Body of a sealed pod for 25 wafers of 300 mm. Datum: wafers' axis at door mid-height; x sideways, y rearward, z up.
- Door: 365 x 307, corners R19, edges leaning in 3°, face at y −166; its seal needs a shoulder 27.5 behind. Four latch tips, 31 wide and 6.5 behind the face, reach z ±161 at x ±129. A lug on its back at x 168.5, z −60, 4 high, bars it upside down.
- Two wafer supports slide in from the front: backs at x ±154, rear ends 2.5 thick at x ±104.5, y 130.
- Hoist fitting on the roof at z 141.5: foot 108 wide at y −57, widening 3° a side, bevelled 35°; lifts 180 N. Two M4 screws from the rear at x ±22, z 145.5 lock it.
- Handle feet at z 6: 85 high at y −109, widening 6° a side, same bevel; 90 N each. A snap window in front of each, 6 long from y −128 and 10 high, holds it.
- Base plate at z −156, screwed from below; hook pulls 100 N down at (0, 3).
- Coupling blocks: 7 mm dowels, 22 to each side of points 13 inward of (±115, −80) and (0, 120).
- Rubber purge sleeves, 27 across where they seal: (±115, 97), (±75, −112).
- Full pod under 9 kg; 70 °C drying; static must drain. 20,000 yearly.

One closed box with a single open end suits injection moulding on a deep core drawn out of the doorway. The notch in each side guide, for the support's snap, is some 2.8 mm deep and would lock on that core, so the core needs a small slide inside it at each notch. Conductive polycarbonate drains charge and stands 70 °C. The wall is 3.5 mm with 1° of draft, to hold the mass down.

Stiffness comes from ribs outside the floor, about 13 mm deep at the axis: three carry the hook's pull sideways, and two run back into the rear wall above the rear coupling.

The hoist and handle feet get leaning rails open to the rear, so they don't pierce the clean room. At 180 N the 35° bevel spreads the roof rails with 90/tan 35° = 129 N a side, shared along some 107 mm of rail.

The doorway is 0.8 mm larger than the door all round, with eight pads that centre it within 0.3. Inside, notched ribs guide and hold the supports. Screw bosses under the floor are blind, and each coupling block gets a dowel hole and a slot, so that dowel pitch can vary.

CAD program (build123d, mm):

```python
"""Shell."""

from functools import cache
from math import atan2, cos, degrees, hypot, radians, sin, tan
from build123d import *

DATUM = -1
MID = DATUM + 166.5  # middle of the door; shell, supports and flange have their origin here
WAFER_1 = DATUM + 44 - MID  # SEMI E1.9: underside of the lowest wafer
PITCH = 10
SLOTS = 25
FACE, DOOR_W, DOOR_H, DOOR_R, DOOR_DRAFT = 166, 365, 307, 19, 3
KEY_X = 129
RIM = 3.5
PLAY = 0.3
ARM_AT = 6.5
SHOULDER_AT = 27.5
WAY_LUG, WAY_LUG_H = (168.5, -60), 4  # meets its twin on the frame's shoulder if the door is upside down
ARM_W = 31
TIP_PLAY = 0.05  # of a thrown latch tip, which the gasket's push takes up
WALL, DRAFT, FINE_DRAFT, EDGE_R = 3.5, 1, 0.6, 18
BODY_W, BODY_H = 164.5, 141.5  # half sizes at the wafers' axis
BEND_Y, REAR_Y, REAR_W = 32, 167, 136
FRAME_W, FRAME_H, FRAME_R, FRAME_AT, DOOR_GAP = 390, 331, 30, 9, 0.8
FRAME_BACK = SHOULDER_AT + RIM - FACE
FRAME_RIB_PITCH, PAD_PITCH = 46, (160, 220)
ROOF_RIBS, ROOF_RAIL_X, ROOF_RAIL_L, ROOF_BAR, ROOF_BLOCK = (0, 42), 100, 96, 86, (68, -56)
LEDGE_Z, LEDGE_OUT, GUSSETS = -97, 16, (-85, -37, 11)
BEVEL, RAIL_H, RAIL_T, SEAT_PLAY = 35, 7, 4.4, 0.15  # dovetail seats of flange and handles
HANDLE_SEAT = dict(front=-109, rear=23, half=42.5, splay=6, corner=7)
FLANGE_SEAT = dict(front=-57, rear=57, half=54, splay=3, corner=12)
TAB_CATCH = 19
CATCH_H = 1.6
HANDLE_Z = 6
LOCK_Y, LOCK_L, LOCK_W = 47, 15, 9  # two bosses in the flange's neck: rear face, length, width
LOCKS = [(x, BODY_H + 4) for x in (-22, 22)]  # and the screws that hold the neck's rear wall to them
SLOT_X, SUPPORT_T, SUPPORT_FRONT, SUPPORT_H = 151.5, 2.5, -75, 127.5
BACKSTOP = 47
BACKSTOP_X = SLOT_X * cos(radians(BACKSTOP))
CRADLE_Y, TONGUE_END, CRADLE_PITCH, TONGUE_PLAY = 120, 130, 85, 0.1  # three ribs in each rear corner, notched for the support's end
CRADLE_GUSSET = 40  # down the rear wall, under the middle rib, on which the support's end hangs
GUIDE_FRONT, GUIDE_T, GUIDE_DRAFT = -111, 1.6, 0.55  # the rib along each side wall
FORK_GAP = 2.8
BARB_Y = -104
BARB_X = SLOT_X + SUPPORT_T + 3.4
PLATE_TOP = 9.5
PINS = [(115, -80), (-115, -80), (0, 120)]  # SEMI E57 coupling pins
VEE_IN = 13
VEE_EAR = 22
DOWEL_D, DOWEL_H = 7, 2  # hollow dowels that set each groove in two of the shell's bosses
INLETS, OUTLETS = [(115, 97), (-115, 97)], [(75, -112), (-75, -112)]
PORT_D = 26
PORT_TOP = 20
HOLD_DOWNS = (12, -112)
HOLD_X = 26
FLOOR_RIBS = [(-88, 188), (-10, 288), (34, 288)]  # across the shell's floor: place and length
LONG_RIB_END = 158  # two ribs along the floor take the rear pin's load into the rear wall
RAIL_SCREWS = [(side * x, y) for side in (1, -1) for x, y in ((130, 74), (138, -24), (138, -122))]  # hold the base plate along its sides and near the purge inlets
SKIN_SCREWS = RAIL_SCREWS + [(x, y) for x in (-HOLD_X, HOLD_X) for y in HOLD_DOWNS]
THREAD_D = 4
TAP_DRILL = 3.3
CORED_D = 2.8
TAP_DEEP = 11
DRILL_DEEP = 12.5
S, C = sin(radians(DRAFT)), cos(radians(DRAFT))
ROOF = Plane((0, 0, BODY_H), x_dir=(0, C, -S), z_dir=(0, S, C))  # x runs to the rear on this plane and the two below
SIDE = Plane((BODY_W, 0, 0), x_dir=(-S, C, 0), z_dir=(C, S, 0))
RIGHT_SEAT = SIDE.shift_origin(SIDE.origin + (0, 0, HANDLE_Z))
VEES = [Rot(0, 0, degrees(atan2(y, x))) * Pos(hypot(x, y) - VEE_IN, 0) for x, y in PINS]
VEE_SCREWS = [tuple((vee * Pos(0, y)).position)[:2] for vee in VEES for y in (-VEE_EAR, VEE_EAR)]
PLATE_SCREWS = VEE_SCREWS + SKIN_SCREWS


def slope(angle):
    return tan(radians(angle))


def across(y):
    """A plane across the shell, facing the door."""
    return Plane.XZ.offset(-y)


def door_outline(inset):
    RectangleRounded(DOOR_W - 2 * inset, DOOR_H - 2 * inset, DOOR_R - inset)


def screw_hole(cored, tapped):
    """A blind hole down from the origin, cored as deep as its boss is high, and then drilled and tapped M4."""
    with BuildPart() as hole:
        with BuildSketch():
            Circle(CORED_D / 2)
        extrude(amount=-cored, taper=FINE_DRAFT)
        if tapped:
            point = DRILL_DEEP + TAP_DRILL / 2 / slope(59)
            with BuildSketch(Plane.XZ):
                Polygon((0, 0), (0, -point), (TAP_DRILL / 2, -DRILL_DEEP), (TAP_DRILL / 2, -TAP_DEEP),
                        (THREAD_D / 2, -TAP_DEEP), (THREAD_D / 2, 0), align=None)
            revolve()
    return hole.part


@cache
def hull(inset):
    """The body's outer form, or what lies so far inside it."""
    front = FRAME_BACK - 10
    half = [(BODY_W - front * slope(DRAFT), front), (BODY_W - BEND_Y * slope(DRAFT), BEND_Y), (REAR_W, REAR_Y)]
    with BuildPart() as body:
        with BuildSketch() as plan:
            Polygon(*half, *[(-x, y) for x, y in reversed(half)], align=None)
            fillet(plan.vertices().group_by(Axis.Y)[1], 60)
            fillet(plan.vertices().group_by(Axis.Y)[-1], 22)
            offset(amount=-inset)
        extrude(amount=FRAME_H / 2)
        split(bisect_by=ROOF.offset(-inset), keep=Keep.BOTTOM)
        fillet(body.faces().sort_by(Axis.Z)[-1].edges().sort_by(Axis.Y)[1:], EDGE_R - inset)
        mirror(about=Plane.XY)
    return body.part


@cache
def doorway():
    """The room that the door takes in the frame, less eight pads that centre it and the lug that bars it upside down."""
    with BuildPart() as room:
        with BuildSketch(across(-FACE)):
            door_outline(-DOOR_GAP)
            with GridLocations(PAD_PITCH[0], DOOR_H + 2 * PLAY + 10, 2, 2):
                Rectangle(8, 10, mode=Mode.SUBTRACT)
            with GridLocations(DOOR_W + 2 * PLAY + 10, PAD_PITCH[1], 2, 2):
                Rectangle(10, 8, mode=Mode.SUBTRACT)
        extrude(amount=-SHOULDER_AT, taper=DOOR_DRAFT)
        with BuildSketch(across(SHOULDER_AT - FACE)), Locations(-Vector(WAY_LUG)):
            Rectangle(3, 12)
        extrude(amount=WAY_LUG_H, taper=2, mode=Mode.SUBTRACT)
    return room.part


def latch_window(x, side):
    """The slot through the frame for one latch tip, in front of the gasket."""
    mouth = FRAME_H / 2 + 5
    front = ARM_AT - TIP_PLAY - (mouth - DOOR_H / 2 - DOOR_GAP) * slope(DRAFT)
    with BuildPart() as window:
        with BuildSketch(Plane.XY.offset(side * mouth)), Locations((x, front - FACE)):
            Rectangle(ARM_W + 4, 5.2, align=(Align.CENTER, Align.MIN))
        extrude(amount=-side * 20, taper=DRAFT)
    return window.part


LATCH_WINDOWS = [(x, side) for side in (1, -1) for x in (-KEY_X, KEY_X)]


def dovetail(plane, height, grow, front, rear, half, splay, corner):
    """A bevelled foot on a plane, which widens to the rear, so that it slides in from there."""
    wide = half + (rear - front) * slope(splay)
    with BuildPart() as foot:
        with BuildSketch(plane) as outline:
            Polygon((front, -half), (rear, -wide), (rear, wide), (front, half), align=None)
            fillet(outline.vertices(), corner)
            offset(amount=grow)
        extrude(amount=height, taper=BEVEL)
    return foot.part


def seat_room(plane, seat):
    """The way of a foot between its rails."""
    return dovetail(plane, RAIL_H + 0.5, SEAT_PLAY, **{**seat, "rear": REAR_Y + 20})


def gusset(plane, x, y, run, height):
    """A three-cornered rib on a plane: tallest at y, running out at y + run."""
    with BuildPart() as rib:
        for level, length, thick in ((0, run, 3), (height, run / 12, 2.2)):
            with BuildSketch(plane.offset(level)), Locations((x, y + run / 20 * level / height + length / 2)):
                Rectangle(thick, abs(length))
        loft()
    return rib.part


def seat_rails(plane, seat, ribs):
    """Three leaning rails with their ribs."""
    return dovetail(plane, RAIL_H, RAIL_T, **seat) + ribs - seat_room(plane, seat)


def roof_well():
    """The middle of the flange's seat, which is open from above."""
    with BuildPart() as well:
        with BuildSketch(ROOF), Locations((FLANGE_SEAT["front"] - SEAT_PLAY, 0)):
            Rectangle(30, ROOF_BAR - 6, align=(Align.MIN, Align.CENTER))
        extrude(amount=RAIL_H + 3, taper=-3)
    return well.part


def roof_fittings():
    """The flange's seat: rails with their ribs, an upright bar before it, and the bosses of its two screws."""
    with BuildPart() as ribs:
        with BuildSketch(ROOF), Locations([(y, 0) for y in ROOF_RIBS]):
            Rectangle(2.6, 2 * ROOF_RAIL_X)
        extrude(amount=5, taper=3)
        with BuildSketch(ROOF), GridLocations(0, 2 * ROOF_RAIL_X, 1, 2):
            Rectangle(ROOF_RAIL_L, 3)
        extrude(amount=5, taper=3)
        with BuildSketch(ROOF), Locations((ROOF_BLOCK[1], 0)), GridLocations(0, 2 * ROOF_BLOCK[0], 1, 2):
            Rectangle(3, 22)
        extrude(amount=RAIL_H, taper=3)
        with BuildSketch(ROOF), Locations((FLANGE_SEAT["front"] - RAIL_T - 0.2, 0)):
            Rectangle(RAIL_T + 0.4, ROOF_BAR, align=(Align.MIN, Align.CENTER))
        extrude(amount=RAIL_H + 1, taper=3)
    with BuildPart() as roof:
        add(seat_rails(ROOF, FLANGE_SEAT, ribs.part))
        add(roof_well(), mode=Mode.SUBTRACT)
        with BuildSketch(across(LOCK_Y)), Locations(LOCKS):
            Circle(LOCK_W / 2)
            Polygon((-LOCK_W / 2, 0), (-LOCK_W / 2 - 0.2, -6), (LOCK_W / 2 + 0.2, -6), (LOCK_W / 2, 0), align=None)
        extrude(amount=LOCK_L)
    return roof.part


def side_fittings():
    """What stands on the right wall: flutes, an upright rib, the handle's rails and the fork-lift ledge."""
    front, rear = FRAME_BACK - 1, HANDLE_SEAT["rear"]
    with BuildPart() as ribs:
        with BuildSketch(SIDE), Locations([(front, WAFER_1 + PITCH * k) for k in range(4, SLOTS)]):
            Rectangle(rear - front, PITCH / 2, align=(Align.MIN, Align.CENTER))
        extrude(amount=0.6, taper=30)
        with BuildSketch(SIDE), Locations((rear, LEDGE_Z)):
            Rectangle(3, BODY_H - EDGE_R - 1 - LEDGE_Z, align=(Align.CENTER, Align.MIN))
        extrude(amount=2.5, taper=5)
        for x in GUSSETS:
            rail = HANDLE_SEAT["half"] + (x - HANDLE_SEAT["front"]) * slope(HANDLE_SEAT["splay"]) - 3
            add([gusset(RIGHT_SEAT, x, side * rail, side * 17, RAIL_H - 0.5) for side in (1, -1)])
        with BuildSketch(SIDE), Locations((front, LEDGE_Z)):
            Rectangle(rear + 2 - front, 3.8, align=(Align.MIN, Align.CENTER))
        extrude(amount=LEDGE_OUT, taper=2)
        add([gusset(SIDE, x, LEDGE_Z, 22, LEDGE_OUT - 1) for x in (*GUSSETS, rear - 0.5)])
    with BuildPart() as side:
        add(seat_rails(RIGHT_SEAT, HANDLE_SEAT, ribs.part))
        with BuildSketch(RIGHT_SEAT.offset(RAIL_H)), Locations((HANDLE_SEAT["front"] - 8, 0)):  # gap for the snap tab
            Rectangle(36, 21)
        extrude(amount=-RAIL_H, taper=3, mode=Mode.SUBTRACT)
        with BuildSketch(RIGHT_SEAT * Plane.XZ.location), Locations((HANDLE_SEAT["front"] - TAB_CATCH + 0.1, 0)):  # its ramp
            Polygon((0, 0), (5.4, 0), (1.6, CATCH_H), (0.05, CATCH_H), align=None)
        extrude(amount=4.5, both=True)
    return side.part


def support_ribs():
    """What holds the right support: a notched guide along the wall, ribs inside its front tabs, and the cradle of its rear end."""
    end, tab_front, grows = 105, SUPPORT_FRONT + 5, 2 * slope(GUIDE_DRAFT)
    with BuildPart() as ribs:
        with BuildSketch(across(end)), Locations((SLOT_X + SUPPORT_T + 0.1 - end * grows / 2, 0)):
            Rectangle(15, GUIDE_T + (end - GUIDE_FRONT) * grows, align=(Align.MIN, Align.CENTER))
        extrude(amount=end - GUIDE_FRONT, taper=GUIDE_DRAFT)
        with BuildSketch(), Locations((BARB_X + 0.5, BARB_Y - 0.2)):
            Polygon((0, 0), (0, 6), (-5, 12), (-5, -0.2), align=None)
        extrude(amount=GUIDE_T * 2, both=True, mode=Mode.SUBTRACT)
        with BuildSketch(across(end)), GridLocations(0, 2 * (SUPPORT_H + 10), 1, 2), Locations((SLOT_X - 1.05, 0)):
            Rectangle(1.3 + (end - tab_front) * grows, 13 + (end - tab_front) * grows)
        extrude(amount=end - tab_front, taper=GUIDE_DRAFT)
        with BuildSketch(across(REAR_Y)), Locations((BACKSTOP_X - 6, 0)), GridLocations(0, CRADLE_PITCH, 1, 3):
            Rectangle(50, FORK_GAP - 0.05 + (REAR_Y - TONGUE_END) * grows, align=(Align.MIN, Align.CENTER))
        extrude(amount=REAR_Y - CRADLE_Y, taper=GUIDE_DRAFT)
        add(gusset(across(REAR_Y), BACKSTOP_X + 4, 1, -CRADLE_GUSSET, REAR_Y - TONGUE_END - 1))
        half = SUPPORT_T / 2 + TONGUE_PLAY
        notch = [(half, TONGUE_END), (half + 0.07, CRADLE_Y + 3), (half + 2, CRADLE_Y)]
        with BuildSketch(), Locations((BACKSTOP_X + SUPPORT_T / 2, 0)):
            Polygon(*notch, *[(-x, y) for x, y in reversed(notch)], align=None)
        extrude(amount=SUPPORT_H, both=True, mode=Mode.SUBTRACT)
    return ribs.part


def floor_fittings():
    """Screw bosses, purge sockets, and the ribs that take the hold-downs' pull to the walls."""
    inside = Plane.XY.offset(10 - BODY_H)
    down = PLATE_TOP - MID - inside.origin.Z
    with BuildPart() as floor:
        with BuildSketch(inside):
            for places, radius in ((SKIN_SCREWS, 4.5), (VEE_SCREWS, DOWEL_D / 2 + 2), (INLETS + OUTLETS, PORT_D / 2 + 2.5)):
                with Locations(places):
                    Circle(radius)
        extrude(amount=down, taper=DRAFT)
        with BuildSketch(inside), Locations((0, FRAME_BACK - 2)), GridLocations(2 * HOLD_X, 0, 2, 1):
            Rectangle(3, LONG_RIB_END - FRAME_BACK + 2, align=(Align.CENTER, Align.MIN))
        extrude(amount=down + 1, taper=DRAFT)
        for y, length in FLOOR_RIBS:
            with BuildSketch(inside), Locations((0, y)):
                Rectangle(length, 3)
            extrude(amount=down + 1, taper=DRAFT)
    return floor.part


tapped = True

foot = Plane.XY.offset(PLATE_TOP - MID)
with BuildPart() as shell:
    # Door frame: a rim, cored from behind, round a wall that follows the door
    with BuildSketch(across(-FACE)):
        RectangleRounded(FRAME_W, FRAME_H, FRAME_R)
    extrude(amount=-FRAME_AT, taper=2)
    fillet(shell.faces().sort_by(Axis.Y)[0].edges(), 1.5)
    with BuildSketch(across(FRAME_AT - FACE)):
        RectangleRounded(FRAME_W - 6, FRAME_H - 6, FRAME_R - 3)
    extrude(amount=FRAME_AT - WALL, taper=2, mode=Mode.SUBTRACT)
    with BuildSketch(across(-FACE)):
        door_outline(-DOOR_GAP - RIM)
    extrude(amount=-FACE - FRAME_BACK, taper=DOOR_DRAFT)
    back = (FACE + FRAME_BACK) * slope(DOOR_DRAFT) - DOOR_GAP - RIM
    for y, inset in ((FRAME_BACK, back), (FRAME_BACK + 1, DOOR_R - 1)):
        with BuildSketch(across(y)):
            door_outline(inset)
    loft()
    with BuildSketch(across(WALL - FACE)), GridLocations(FRAME_W - 16, FRAME_RIB_PITCH, 2, 6):
        Rectangle(12, 2.6)
    extrude(amount=WALL + 2 - FACE - FRAME_BACK, taper=DRAFT)
    # Body
    add([hull(0), floor_fittings(), roof_fittings()])
    side, ribs = side_fittings(), support_ribs()
    add([side, side.mirror(Plane.YZ)])
    add([doorway(), hull(WALL) - [ribs, ribs.mirror(Plane.YZ)]], mode=Mode.SUBTRACT)
    add([latch_window(*at) for at in LATCH_WINDOWS], mode=Mode.SUBTRACT)
    with BuildSketch(foot), Locations(INLETS + OUTLETS):
        Circle(PORT_D / 2)
    extrude(amount=PORT_TOP - PLATE_TOP, taper=DRAFT, mode=Mode.SUBTRACT)
    with BuildSketch(foot.offset(PORT_TOP - PLATE_TOP)), Locations(INLETS + OUTLETS):  # gas ways, with a bar that backs the filter
        Circle(PORT_D / 2 - 2.2)
        Rectangle(2, PORT_D, mode=Mode.SUBTRACT)
    extrude(amount=12, taper=DRAFT, mode=Mode.SUBTRACT)
    add([foot * Pos(x, y) * Rot(180, 0, 0) * screw_hole(MID - BODY_H + y * slope(DRAFT) + 1 - PLATE_TOP, tapped)
         for x, y in PLATE_SCREWS], mode=Mode.SUBTRACT)
    with BuildSketch(foot), Locations(VEES):  # a hole and a slot for each groove's dowels
        with Locations((0, -VEE_EAR)):
            Circle(DOWEL_D / 2 + 0.05)
        with Locations((0, VEE_EAR)):
            SlotCenterToCenter(0.6, DOWEL_D + 0.1, rotation=90)
    extrude(amount=DOWEL_H, mode=Mode.SUBTRACT)
    add([across(LOCK_Y) * Pos(x, z) * Rot(180, 0, 0) * screw_hole(LOCK_L - 2, tapped) for x, z in LOCKS], mode=Mode.SUBTRACT)

result = shell.part
```
